- Closes the strip beside a door in the side of a welded steel machine base, and lets seven supply lines in.
- Datum: the corner where the leg's inner face meets the lower rail's top.
- Leg along one side; lower rail at height 0, upper rail at 675 mm. The nearest door leaf begins 208 mm from the leg and must swing free.
- Lines enter at (distance from leg, height): (87, 77.5), (87, 147.5), (87, 217.5), (112, 272.5), (112, 322.5), (62, 272.5), (62, 322.5) mm.
- Each line has a rubber grommet for a 32 mm hole, with a 38 mm flange and a 2 mm groove.
- Carries only the pull of the cables. Indoors.
- 20 a year.

The panel has to join a steel frame and hold grommets, so it is DC01 sheet, 1.5 mm thick: weldable, and thin enough for the 2 mm groove with paint on it.

It is 198 mm wide, which leaves 10 mm to the door leaf, and 672 mm high, which leaves 1.5 mm to each rail. A welded frame can come out 2 mm narrow, and a sheet of the full 675 mm would not go in; this one still has 1 mm of play there, and the stitches bridge the gap. Both corners at the leg are cut off by 10 mm at 45°, because square ones would strike the weld fillets where the rails meet the leg. Three edges can be stitch-welded to leg and rails. They stiffen the sheet, so it stays flat, without flanges or a bending step.

The laser cuts the seven 32 mm holes with the outline. At 50 mm pitch, 18 mm of sheet stays between holes and 12 mm between grommet flanges. The hole nearest the free edge is still 70 mm from it, so cable pull does not work on a weak margin.

The model, in build123d:

```python
"""Side panel, about its own middle: y runs toward the leg, z up. The brief's datum corner is at y = 99, z = -337.5."""

from build123d import *

class Extent:
    """The room that a plate takes at its station: (from, to) along x, y and z, or one number for a centred width."""

    def __init__(self, *spans):
        self.spans = [tuple(sorted(s)) if isinstance(s, tuple) else (-s / 2, s / 2) for s in spans]
        self.x, self.y, self.z = self.spans
        self.l, self.w, self.h = (b - a for a, b in self.spans)
        self.cx, self.cy, self.cz = self.centre = tuple((a + b) / 2 for a, b in self.spans)

    def shifted(self, *by):
        return Extent(*((a + d, b + d) for (a, b), d in zip(self.spans, by)))

    def side(self, sign):
        return Extent(self.x, (sign * self.y[0], sign * self.y[1]), self.z)


def grid(a=0, b=0, centre=(0, 0)):
    """One, two or four spots at the pitches a and b."""
    return [(centre[0] + u, centre[1] + v) for u in sorted({-a / 2, a / 2}) for v in sorted({-b / 2, b / 2})]


def around(middle, width):
    return (middle - width / 2, middle + width / 2)


CUT = Mode.SUBTRACT
BASE_W = 1350
TABLE_Z = 980
TABLE_T = 20
TUBE = 80
CASTOR_H = 90
FOOT_PLATE_T = 15
PAD_T = 20
LEG_Z = (CASTOR_H + FOOT_PLATE_T, TABLE_Z - TABLE_T - PAD_T)
BAY_Y = BASE_W / 2 - TUBE
BAY_Z = (LEG_Z[0] + TUBE, LEG_Z[1] - TUBE)
SIDE_PANEL_GAP, SIDE_PANEL_CORNER = 1.5, 10  # to each rail, as the frame can come out 2 narrow; clears the weld fillets at the leg
SIDE_PANEL = Extent((539, 540.5), (397, BAY_Y), (BAY_Z[0] + SIDE_PANEL_GAP, BAY_Z[1] - SIDE_PANEL_GAP))
INLET_SPOTS, INLET_D = [(12, z) for z in (-260, -190, -120)] + grid(50, 50, (12, -40)), 32  # mains, air and the feeder's five links
SKETCH_PLANE = {"x": Plane.YZ, "y": Plane.XZ, "z": Plane.XY}


def point(axis, spot, along):
    u, v = spot
    return Vector({"x": (along, u, v), "y": (u, along, v), "z": (u, v, along)}[axis])


def extruded(sketch, span, spots=((0, 0),), axis="z", mode=Mode.ADD):
    """Extrudes a sketch at each spot, over a span (from, to) of the axis, or from 0 to a number."""
    start, end = sorted(span if isinstance(span, tuple) else (0, span))
    faces = [Pos(point(axis, spot, start)) * (SKETCH_PLANE[axis] * face) for spot in spots for face in sketch.faces()]
    extrude(faces, end - start, dir=point(axis, (0, 0), 1), mode=mode)


def disc(d, span, spots=((0, 0),), **how):
    with BuildSketch(mode=Mode.PRIVATE) as section:
        Circle(d / 2)
    extruded(section.sketch, span, spots, **how)


def plate(room):
    """A plate of that size, about its own middle."""
    Box(room.l, room.w, room.h)


with BuildPart() as part:
    plate(SIDE_PANEL)
    chamfer(part.edges().filter_by(Axis.X).group_by(Axis.Y)[-1], SIDE_PANEL_CORNER)
    disc(INLET_D, around(0, SIDE_PANEL.l), INLET_SPOTS, axis="x", mode=CUT)

result = part.part
```
